Two leads leave the LED compartment of an outdoor lamp head and run into an open, wet hinge. This part seals the way out.
- The leads are 1.6 mm across, insulated in silicone, and stand 4.2 mm apart, one above the other.
- They pass through a pocket 5.4 × 10.4 mm with 1.2 mm corners. At its bottom the long side steps in by 0.9 mm at each end.
- The LED board closes the pocket 4.5 mm above that step, after this part is in.
- The head swings through 82 degrees, so the leads get tugged. No pull may reach their solder joints.
- Fitted by hand, with the leads already threaded through.
- Frost to full sun, IP44, 400,000 a year (four to a lamp).

A soft plug that is larger than its pocket seals without glue and takes up the pocket's tolerances. Silicone stays elastic in frost and heat, and compression moulding suits so small and plain a block.

The plug measures 5.9 × 10.9 × 4 mm, which is 0.25 mm over the pocket on each side. A 0.5 mm chamfer round the lower edge starts it into the pocket.

Two 1.3 mm holes, 4.2 mm apart, stretch over the 1.6 mm leads. They seal round each lead and grip it, so a tug from the hinge goes into the plug and not into the solder.

The plug can't follow the pull, because the step in the pocket stops its ends. The LED board, 0.5 mm above it, keeps it from backing out the other way.

The model, in CadQuery:

```python
"""Wire plug."""

import cadquery as cq

SQUEEZE = 0.25  # of silicone in its hole, a side
PAD_PITCH = 4.2
POCKET = (5.4, 10.4, 1.2)
PLUG_L = 4
PLUG_LEAD = 0.5
WIRE_HOLE = 1.3

plug = (
    cq.Workplane("XY")
    .rect(POCKET[0] + 2 * SQUEEZE, POCKET[1] + 2 * SQUEEZE)
    .extrude(-PLUG_L)
    .edges("|Z")
    .fillet(POCKET[2] + SQUEEZE)
    .faces("<Z")
    .edges()
    .chamfer(PLUG_LEAD)
    .faces(">Z")
    .workplane(origin=(0, 0, 0))
    .rarray(1, PAD_PITCH, 1, 2)
    .hole(WIRE_HOLE)
)

result = plug
```
